- Job: in a robot's wrist, joins a bevel gear on the inside of a wall to a belt pulley on the outside.
- Datum: the point where the two bevel gears' axes meet; distances run outward.
- Keep out of the first 20 mm, where another shaft passes.
- Bevel gear: hub from 24 to 45 mm, bore 15 mm, 5 mm key.
- Two ball bearings 6002 (15 × 32 × 9 mm) at 47 to 56 and 89 to 98 mm, in a sleeve of 28 mm bore between them.
- Pulley: 112 to 130 mm, bore 15 mm, 5 mm key. A cover's inside is at 133 mm.
- Belt pull up to 1 kN at the pulley's middle; torque up to 11 N m; 3,050 rpm.
- Three per robot, so 180 a year.

The shaft runs from 24 to 130 mm: clear of the crossing shaft, flush with the pulley and 3 mm short of the cover.

Its middle, from 56 to 89 mm, is 19 mm across. The two steps are the shoulders against which the bearings are pressed, one from each end, so the bearings' spacing is cut into one piece and needs no spacer. The bearing seats are ground to 15 mm. Beyond them the ends are 0.04 mm smaller, so that a bearing passes over freely before its seat, and gear and pulley slide on by hand. No wheel can grind a sharp inside corner, so the seats meet the shoulders in a radius of 0.2 mm; the bearings' own corners, of at least 0.3 mm, clear that, and the rings still reach the shoulders.

The belt pulls outside the bearings. The bending is greatest at the outer bearing's middle, where the lever is 121 − 93.5 = 27.5 mm, which gives 1,000 × 27.5 / (π × 15³ / 32) = 83 MPa. 42CrMo4 bears this rotating bending easily.

Key seats for 5 × 14 mm keys are milled at 36 and 121 mm, both on the same side. Turning from bright bar suits a part 106 mm long with plain steps.

CAD program (CadQuery, mm):

```python
"""Cross shaft."""

import cadquery as cq

PLAY = 0.04  # off every pilot, and every shaft that slips into a hub
LEAD_IN = 0.5  # chamfer on bores and shaft ends
KEY_PROUD = {4: 1.5, 5: 2, 6: 2.5, 8: 3, 10: 3, 12: 3}  # DIN 6885: how far a key of that width stands out of its shaft
KEY_LENGTH = 14
PULLEY_WIDTH = 18
PULLEY_Z = 112
MITRE_KEY = 36
CROSS_SHAFT_KEYS = (MITRE_KEY, PULLEY_Z + PULLEY_WIDTH / 2)
CROSS_SHAFT = [(15 - PLAY, 24, 46), (15, 46, 56), (19, 56, 89), (15, 89, 99), (15 - PLAY, 99, PULLEY_Z + PULLEY_WIDTH)]  # diameter, from, to
SHOULDER_FEET, SEAT_CORNER = [(15 / 2, 56), (15 / 2, 89)], 0.2  # r, z where the ground seats meet the shoulders; the radius there clears a 6002's corner of 0.3


def key(shaft, width, z, length=KEY_LENGTH):
    """A round-ended key on the +x side of a shaft along z, or its seat."""
    plane = cq.Plane(origin=(shaft / 2 + KEY_PROUD[width], 0, z), xDir=(0, 0, 1), normal=(1, 0, 0))
    return cq.Workplane(plane).slot2D(length, width).extrude(-min(width, 8))


piece = cq.Workplane("XY")
for d, z0, z1 in CROSS_SHAFT:
    piece = piece.union(cq.Workplane("XY", origin=(0, 0, z0)).circle(d / 2).extrude(z1 - z0))

piece = (
    piece.edges("%CIRCLE")
    .filter(lambda e: (round(e.radius(), 3), round(e.Center().z, 3)) in SHOULDER_FEET)
    .fillet(SEAT_CORNER)
)
piece = piece.edges(cq.selectors.RadiusNthSelector(-1)).chamfer(LEAD_IN)
piece = piece.faces("<Z or >Z").edges().chamfer(LEAD_IN)

for z in CROSS_SHAFT_KEYS:
    piece = piece.cut(key(15, 5, z))

result = piece
```
